A drone's speed controller sits under its motor in a round housing 76 mm across, open downward, and this part closes that housing against spray, carries the controller's board and gets rid of its heat, about 20 W in hover, into the propeller's downwash. From the housing's middle, four M3 screws hold it on a 68 mm circle at 45 degrees to the arm, and the board is held by two M3 screws 28 mm to each side of the arm's axis, through 1.6 mm of board and a heat-conducting gasket 0.85 mm thick when squeezed. On two of every six, a nozzle hanger lies against the underside, with a round body 40 mm across and a 9 mm wide arm to each of the same four screws. The drones need 1,200 a year.

Heat decides the material: the board's flat underside presses on the gasket, and behind it I want metal with air on its far side. A plain aluminium disc offers 45 cm² of underside to the moving air, though less where a nozzle hanger covers it. Fins would need milling and would collect mud, so I leave them out unless the measured temperature asks for them.

The disc is 3 mm thick for the sake of its threads. The board's screws go straight into it, with six turns of M3, so no nuts stand out below. That thickness also spreads heat sideways from the transistors, and keeps the disc flat on its gasket between four screws that stand 48 mm apart. The outline matches the housing, and the four fixing holes are 3.4 mm. It is laser-cut from 5052 sheet, tapped twice and anodised black, which protects it from pesticide.

The part in CadQuery (millimetres):

```python
"""Motor cover."""

from math import cos, radians, sin
import cadquery as cq

CLEAR = {3: 3.4, 4: 4.5, 6: 6.6}  # ISO 273 medium
BASE_D = 76
BASE_SCREW_R = 34
COVER_T = 3
DRIVER_HOLES = [(0, 28), (0, -28)]


def polar(r, angle):
    return r * cos(radians(angle)), r * sin(radians(angle))


BASE_HOLES = [polar(BASE_SCREW_R, 45 + 90 * k) for k in range(4)]
t = COVER_T
board_hole = 3

disc = (
    cq.Workplane("XY")
    .circle(BASE_D / 2)
    .extrude(t)
    .faces(">Z")
    .workplane(origin=(0, 0, t))
    .pushPoints(BASE_HOLES)
    .hole(CLEAR[3])
    .faces(">Z")
    .workplane(origin=(0, 0, t))
    .pushPoints(DRIVER_HOLES)
    .hole(board_hole)
)

result = disc
```
